The last gear of a toy drone's rotor drive, running dry. Datum: the rotor axis at the lower face of the bush flange above the gear; z is up.

- Pinion: nylon, 9 teeth, module 0.3, 20°, profile shift +0.45, covering z -5.5 to -1.7. The axes are 10.76 to 10.84 mm apart.
- Reduction: 7 to 1.
- Shaft: steel, knurled to 1.5 mm over its lowest 2.9 mm, with its end at z -3.3 in the middle of the end play. The gear must set that position and grip it.
- The gear's hub runs against the bush flange, oil-filled sintered bronze 4.8 mm across, and carries 0.41 N of lift. Allow 0.25 mm of play there.
- The motor's holder overhangs at z -1.7 from 6.5 mm radius outward.
- The gear passes an opening of 10.3 mm radius.
- Torque: 5 mN m at full thrust, 14 mN m if blocked.
- 400,000 a year.

Seven times nine gives 63 teeth. A profile shift of -0.45 balances the pinion's, so the pair keeps its nominal 10.80 mm. I thin the teeth by 0.08 mm for backlash as the distance wanders.

Acetal runs dry against nylon, suits the oil-filled bronze, and moulds such fine teeth well. Blocked, the tooth force is 14 / 9.45 = 1.5 N. The tooth is 0.75 mm high, and shift and backlash leave it 0.53 mm thick at its root; over a face of 1.8 mm it bends at about 6 x 1.5 x 0.75 / (1.8 x 0.53²) = 13 MPa, which is light.

The rim stays low, 0.5 mm under the motor's holder, while a 3.4 mm hub rises to 0.25 mm below the bush flange. Between them is a 0.85 mm web with five 3.6 mm holes.

The bore is blind and 1.44 mm wide, so the knurl's crests sink in and the shaft bottoms on a 0.7 mm floor. A pin gate under that floor fills the teeth evenly from the middle.

The model, in CadQuery:

```python
"""Main gear. Its underside is at z = 0 here, which is z -4.0 from the brief's datum; WHEEL_Z and TUBE_Z are heights above the drone's floor."""

import math
import cadquery as cq

DRAFT = math.tan(math.radians(0.7))
MODULE = 0.3
WHEEL_TEETH = 63
SHIFT = 0.45
BACKLASH = 0.08
WHEEL_Z, WHEEL_WIDTH, WHEEL_FLOOR = 69.2, 1.8, 0.7
SHAFT_R = 0.75
KNURL_PRESS = 0.03
BUSH_FLANGE = 0.4
TUBE_Z = 73.6
END_PLAY = 0.5  # of the whole rotor, whose parts scatter by 0.36 and whose nylon holder swells by 0.1; half of it lies between this gear's hub and the bush flange


def polar(r, degrees):
    return r * math.cos(math.radians(degrees)), r * math.sin(math.radians(degrees))


def turned(profile):
    """A profile of corners (r, z), revolved about an upright axis."""
    return cq.Workplane("XZ").polyline(profile).close().revolve(360, (0, 0, 0), (0, 1, 0))


def pin(r, tip, root, lead):
    """A drafted post of radius r at its tip, with a chamfer there."""
    way = math.copysign(1, root - tip)
    return turned([(0, tip), (r - lead, tip), (r, tip + way * lead), (r + DRAFT * abs(root - tip), root), (0, root)])


def teeth(count, shift, addendum, thinner=0):
    """The outline of an involute spur gear with a tooth on +x; inside the base circle the flanks run in to the root."""
    pitch_r, pressure = MODULE * count / 2, math.radians(20)
    base_r, tip_r, root_r = pitch_r * math.cos(pressure), pitch_r + MODULE * (addendum + shift), pitch_r - MODULE * (1.4 - shift)

    def involute(a):
        return math.tan(a) - a

    at_pitch = (MODULE * (math.pi / 2 + 2 * shift * math.tan(pressure)) - thinner) / (2 * pitch_r)

    def half(r):
        return math.degrees(at_pitch + involute(pressure) - involute(math.acos(min(base_r / r, 1))))

    start = max(base_r, root_r + 0.05)
    radii = (start, (start + tip_r) / 2, tip_r)
    profile = cq.Workplane("XY").moveTo(*polar(root_r, -half(start)))
    for k in range(count):
        middle = 360 * k / count
        rising = [polar(r, middle - half(r)) for r in radii]
        falling = [polar(r, middle + half(r)) for r in reversed(radii)]
        profile = (
            profile.lineTo(*rising[0])
            .threePointArc(rising[1], rising[2])
            .lineTo(*falling[0])
            .threePointArc(falling[1], falling[2])
            .lineTo(*polar(root_r, middle + half(start)))
        )
        if k < count - 1:
            profile = profile.lineTo(*polar(root_r, middle + 360 / count - half(start)))
    return profile.close()


def bore(r, mouth, end, lead=0.2):
    """A straight seat with a lead-in at its mouth."""
    way = math.copysign(1, end - mouth)
    return turned([(0, mouth - way), (r + lead, mouth - way), (r + lead, mouth), (r, mouth + way * lead * 1.5), (r, end), (0, end)])


hub_top = TUBE_Z - BUSH_FLANGE - END_PLAY / 2 - WHEEL_Z
holes = cq.Workplane("XY").polarArray(5, 0, 360, 5).circle(1.8).extrude(WHEEL_WIDTH)
wheel = (
    teeth(WHEEL_TEETH, -SHIFT, 1.1, BACKLASH)
    .extrude(WHEEL_WIDTH)
    .cut(turned([(1, 0.85), (8, 0.85), (8.05, WHEEL_WIDTH + 0.1), (1, WHEEL_WIDTH + 0.1)]))  # leaves a web
    .union(pin(1.7, hub_top, 0.4, 0.2))
    .cut(holes)
    .cut(bore(SHAFT_R - KNURL_PRESS, hub_top, WHEEL_FLOOR, 0.15))
)

result = wheel
```
